Closes the back of an 80 mm servo motor, holds its sliding bearing and carries the encoder. Zero is the joint with the housing; plus is rearward.

- Housing bore 74 mm, to be centred and sealed with a 1.5 mm O-ring.
- Housing outline 80 mm square, its edges rounded at 2 mm. The motor's four M6 mounting screws go in from behind, on the diagonals of a 90 mm pitch circle, so the corners are relieved at 5.5 mm radius about them.
- M4 cap screws at (21.5, 35.3) mm and every quarter turn, seated at 4 mm.
- Bearing 32 x 9 mm, from -5.5 to 3.5 mm. It slides with heat, but its outer ring must not creep round. Behind it lie wave washers of 31.5 mm outside diameter, 1.55 mm high when fitted, pushing with 110 N.
- The shaft behind the bearing is 14 mm thick.
- Encoder: two M3 screws 21 mm either side of the axis on a flat at 8 mm; its tether is 48.6 mm across.
- Cover: bore 56.2 mm, sealed, four M3 screws on a 34 mm radius on the diagonals.
- Three phase wires bend 25 to 27.5 mm above the axis and reach back to about -3.5 mm.
- Radial load 168 N, 20,000 pieces a year.

Both faces carry registers, and the inner one bosses too, which a die casting in A380 gives almost free. Only the fits, faces and holes are machined.

- The bearing seat has 0.02 mm of play, so the springs can move the ring. A groove in it takes a 32 x 1.5 mm O-ring; at 1.3 mm deep it squeezes the ring by 13%, which holds the outer ring against creep.
- The seat's floor lies at 5.05 mm, which sets the washers' fitted height.
- Between the hub and the spigot the inside is hollow, with a 3.5 mm web. The phase wires bend in that room, and the four ribs stand on the diagonals, away from them.
- A ring of 56 mm outside and 50 mm bore centres the cover and clears the tether.
- The M3 holes are backed by bosses and stay blind, so no dust gets past their screws.
- Notches sink the M4 heads level with the rear face.

The model, in build123d:

```python
"""Rear shield."""

import math
from build123d import *

frame = 80
mount_pcd = 90
flange_t = 12
housing_l = 70
shield_t = 8
relief_r, body_edge_r = 5.5, 2  # corner reliefs for the mounting screws' heads
tie_x = 21.5
tie_y = 35.3
tie_seat = 4
tie_hole = 4.5
tie_notch_r = 3.9  # round their heads
small_thread_l, small_drill_l = 6.5, 8  # M3 holes: thread and drill depth
spigot_d = 73.98
spigot_bore = 67
spigot_l = 5
groove_w = 2
groove_h = 1.15
groove_at = 1.2
shield_z = flange_t + housing_l
stock, lead_in = 0.5, 0.5  # machining stock of the castings, and the usual chamfer
cast_out = 1.5
cast_in = 3
pitches = {2: 0.4, 2.5: 0.45, 3: 0.5, 4: 0.7, 5: 0.8}
front_bearing, rear_bearing = (20, 42, 12, 27, 6.35), (15, 32, 9, 20.4, 4.76)
(front_id, front_od, front_w), (rear_id, rear_od, rear_w) = front_bearing[:3], rear_bearing[:3]
rear_z = 76.5
seat_play = 0.02
rear_hub_d, rear_hub_l, rear_web, shield_hole = 39, 6, 3.5, 22
wave_t = 0.35
wave_h = 1.2
creep_groove_h = 1.3  # squeezes the sliding seat's greased O-ring by 13%: it drags 12 N, and 30 N from rest
rear_floor = rear_z + rear_w + wave_h + wave_t - shield_z
creep_ring_z = rear_z + rear_w / 2 - shield_z
nest_d, nest_bore, nest_h = 56, 50, 4.5  # ring that centres the cover
encoder_screw_r = 21
cover_screw_r = 34


def polar(r, angle):
    return r * math.cos(math.radians(angle)), r * math.sin(math.radians(angle))


def quarters(x, y):
    return [(x, y), (-y, x), (-x, -y), (y, -x)]


def lean(height, angle):
    return height * math.tan(math.radians(angle))


mount_spots = [polar(mount_pcd / 2, 45 + 90 * k) for k in range(4)]
tie_spots = quarters(tie_x, tie_y)
cover_spots = [polar(cover_screw_r, 45 + 90 * k) for k in range(4)]
encoder_spots = [(side * encoder_screw_r, 0) for side in (-1, 1)]
upward = (Align.CENTER, Align.CENTER, Align.MIN)


def half_section(*points):
    """A profile of (radius, z) corners, to revolve about Z. A third number rounds that corner."""
    with BuildSketch(Plane.XZ) as sketch:
        with BuildLine():
            Polyline([p[:2] for p in points], close=True)
        make_face()
        for r, z, radius in (p for p in points if len(p) == 3):
            fillet(sketch.vertices().sort_by_distance((r, z, 0))[0], radius)
    return sketch.sketch


def band(d0, d1, z0, z1):
    """The section of a plain ring."""
    return half_section((d0 / 2, z0), (d1 / 2, z0), (d1 / 2, z1), (d0 / 2, z1))


def body_outline():
    """The frame's square with its corners relieved behind the mounting holes."""
    with BuildSketch() as sketch:
        Rectangle(frame, frame)
        pitch = 2 * (mount_spots[0][0] - relief_r) + frame
        with GridLocations(pitch, pitch, 2, 2):
            RectangleRounded(frame, frame, relief_r, mode=Mode.SUBTRACT)
        fillet([v for v in sketch.vertices() if max(abs(v.X), abs(v.Y)) > frame / 2 - 0.1], body_edge_r)
    return sketch.sketch


def tapped_hole(d, thread_l, drill_l, sink=0):
    """A blind tapped hole from z = 0 downward, with the point of a 140 degree drill; sink is the mouth of a 60 degree centre."""
    core = (d - pitches[d]) / 2
    mouth = [(sink / 2, 0), (d / 2, lean((d - sink) / 2, 60))] if sink else [(d / 2, 0)]
    with BuildPart() as hole:
        revolve(half_section((0, 0), *mouth, (d / 2, -thread_l), (core, -thread_l), (core, -drill_l), (0, -drill_l - lean(core, 20))), Axis.Z)
    return hole.part


def spigot_cut(d, length, z, way):
    """What the lathe takes off round a spigot that stands on the face at z: face, O-ring groove and lead-in."""
    r = d / 2
    steps = [(frame, 0), (r, 0), (r, groove_at), (r - groove_h, groove_at), (r - groove_h, groove_at + groove_w), (r, groove_at + groove_w),
             (r, length - lead_in), (r - lead_in, length), (r - 5, length), (r - 5, length + 1), (frame, length + 1)]
    return half_section(*[(x, z + way * h) for x, h in steps])


def shield_casting():
    """The rear shield as it leaves the die, which parts at its joint face. z = 0 is that face, once turned."""
    top, end = shield_t + stock, -spigot_l - stock
    with BuildPart() as part:
        extrude(Plane.XY.offset(-stock) * body_outline(), amount=top + stock, taper=cast_out)
        # Notches for the heads of the body screws
        with BuildSketch(Plane.XY.offset(tie_seat)):
            with PolarLocations(0, 4):
                with Locations((tie_x - tie_notch_r, tie_y - tie_notch_r)):
                    RectangleRounded(14, 14, tie_notch_r, align=Align.MIN)
        extrude(amount=top - tie_seat + 1, taper=-cast_in, mode=Mode.SUBTRACT)
        # Spigot, and the ring for the cover
        spigot = spigot_d / 2 + stock
        revolve(half_section((0, end), (spigot, end), (spigot + 0.2, 0), (0, 0)), Axis.Z)
        inner, outer = nest_bore / 2 - stock, nest_d / 2 + stock
        revolve(half_section((inner - 0.25, top), (outer + 0.15, top), (outer, top + nest_h), (inner, top + nest_h)), Axis.Z)
        # Hollow inside, with the bearing hub
        web, wall, hub = shield_t - rear_web, spigot_bore / 2, rear_hub_d / 2
        revolve(half_section((0, end), (wall, end), (wall - lean(web - end, cast_in), web, 1.5), (0, web)), Axis.Z, mode=Mode.SUBTRACT)
        root = hub + lean(web + rear_hub_l, cast_out)
        revolve(half_section((0, -rear_hub_l - stock), (hub, -rear_hub_l - stock), (root, web, 1.5), (root + 2, web), (root + 2, web + 1), (0, web + 1)), Axis.Z)
        # Bosses for the tapped holes, and ribs
        radius, tip = 3, -2.5
        with Locations([(x, y, tip) for x, y in encoder_spots + cover_spots]):
            Cone(radius, radius + 0.3, web + 1 - tip, align=upward)
        with BuildSketch(Plane.XY.offset(web + 1)):
            with PolarLocations((hub + wall) / 2 - 1, 4, 45):
                Rectangle(wall - hub, 2.8)
        extrude(amount=-web - 1, taper=cast_in)
        # Cored bores
        seat, hole = rear_od / 2 - stock, shield_hole / 2 - stock
        revolve(half_section((0, -rear_hub_l - stock), (seat + 0.2, -rear_hub_l - stock), (seat - 0.3, rear_floor - stock, 1), (hole - 0.1, rear_floor - stock), (hole + 0.15, top), (0, top)),
                Axis.Z, mode=Mode.SUBTRACT)
        with Locations([(x, y, -stock) for x, y in tie_spots]):
            Cone(1.7, 1.95, tie_seat + stock, align=upward, mode=Mode.SUBTRACT)
    return part.part


with BuildPart() as part:
    add(shield_casting())
    revolve(spigot_cut(spigot_d, spigot_l, 0, -1), Axis.Z, mode=Mode.SUBTRACT)
    revolve(spigot_cut(nest_d, nest_h, shield_t, 1), Axis.Z, mode=Mode.SUBTRACT)
    # Bearing seat, shaft hole and the floor for the encoder's tether
    seat, nest, rim = (rear_od + seat_play) / 2, nest_bore / 2, shield_t + nest_h
    revolve(half_section((0, -rear_hub_l - 1), (rear_hub_d, -rear_hub_l - 1), (rear_hub_d, -rear_hub_l), (seat + lead_in, -rear_hub_l), (seat, lead_in - rear_hub_l), (seat, rear_floor),
                         (shield_hole / 2, rear_floor), (shield_hole / 2, shield_t), (nest, shield_t), (nest, rim - lead_in), (nest + 2 * lead_in, rim + lead_in), (0, rim + lead_in)),
            Axis.Z, mode=Mode.SUBTRACT)
    # An O-ring in the sliding seat keeps the outer ring from creeping round in the aluminium
    revolve(band(0, rear_od + 2 * creep_groove_h, creep_ring_z - groove_w / 2, creep_ring_z + groove_w / 2), Axis.Z, mode=Mode.SUBTRACT)
    with Locations(tie_spots):
        Cylinder(tie_hole / 2, tie_seat, align=upward, mode=Mode.SUBTRACT)
    small = tapped_hole(3, small_thread_l, small_drill_l)
    with Locations([(x, y, shield_t) for x, y in cover_spots + encoder_spots]):
        add(small, mode=Mode.SUBTRACT)

result = part.part
```
